Two battery blocks, each 98 mm long, 151 wide and 3.9 kg, hang in a bay under a robot and are changed from below by one person with both hands full. From the bay's centre, x fore and aft and y across, the blocks stand at y ±76.5, each held by a 25 mm strap passing round it and its support.

The bay is 108 mm long over its walls. Four frame lugs with M6 threads lie at x ±64, y ±140; their screws have 10.5 mm heads and stay in place. Frame walls at y ±160 reach down beside the support. Bumps triple the weight to 230 N. Sixty are needed a year, for dry outdoor use.

The person needs the support to hang before anything is tightened, so the four screw holes are keyholes. An 11.5 mm opening passes over each head, and a 7 mm slot lets the floor slide 7 mm sideways onto the shank.

That slide sets the outline. The floor is 311 mm wide and lies 3.5 mm off centre, so it clears the frame walls by 1 mm both when lifted in and when pushed home.

It is laser-cut from 3 mm S235 and powder coated. Over the 280 mm between lugs, 230 N spread evenly gives 230 × 280 / 8 = 8 N m, or 50 MPa in the 108 mm width.

The strap slots are 4 × 26 mm, just outside the blocks. At the bay's own length they would leave 1 mm of edge, so local ears widen the floor to 120 mm there and leave 7 mm.

CAD program (build123d, mm):

```python
"""Battery floor."""

from build123d import *

SIDES = (-1, 1)  # left, right
FRAME_CLEAR = 7  # ISO 273 coarse, for M6 screws that go into the welded frame
BATTERY = (98, 151, 95)
BATTERY_X, BATTERY_GAP, BATTERY_PLAY = 130, 2, 2
BAY_T = 3
LUG, LUG_Y, STRAP_SLOT, STRAP_EAR = (20, 24), 140, (4, 26), (6, 42)
KEYHOLE_D, KEYHOLE_SHIFT = 11.5, 7  # the floor hangs on its slackened screws until it is pushed this far to the right
BATTERY_Y = (BATTERY[1] + BATTERY_GAP) / 2


def grid(centre, spacing):
    """Four places on a rectangle."""
    return [(centre[0] + i * spacing[0] / 2, centre[1] + j * spacing[1] / 2) for i in SIDES for j in SIDES]


BAY_X = tuple(BATTERY_X + side * (BATTERY[0] / 2 + BATTERY_PLAY + BAY_T) for side in SIDES)  # outside faces
LUG_SPOTS = grid((0, 0), (BAY_X[1] - BAY_X[0] + LUG[0], 2 * LUG_Y))  # from the bay's centre

width, ear = BAY_X[1] - BAY_X[0], LUG[1] + KEYHOLE_SHIFT
with BuildPart() as floor:
    with BuildSketch() as outline:
        with Locations((0, -KEYHOLE_SHIFT / 2)):
            Rectangle(width, 2 * LUG_Y + ear)
            with GridLocations(0, 2 * LUG_Y, 1, 2):
                Rectangle(width + 2 * LUG[0], ear)
        with GridLocations(0, 2 * BATTERY_Y, 1, 2):
            Rectangle(width + 2 * STRAP_EAR[0], STRAP_EAR[1])
        fillet(outline.vertices(), 2)
        with Locations(*LUG_SPOTS):
            with Locations((0, -KEYHOLE_SHIFT / 2)):
                SlotCenterToCenter(KEYHOLE_SHIFT, FRAME_CLEAR, rotation=90, mode=Mode.SUBTRACT)
            with Locations((0, -KEYHOLE_SHIFT)):
                Circle(KEYHOLE_D / 2, mode=Mode.SUBTRACT)
        with GridLocations(BATTERY[0] + STRAP_SLOT[0], 2 * BATTERY_Y, 2, 2):
            RectangleRounded(*STRAP_SLOT, 0.5, mode=Mode.SUBTRACT)
    extrude(amount=BAY_T)

result = floor.part
```
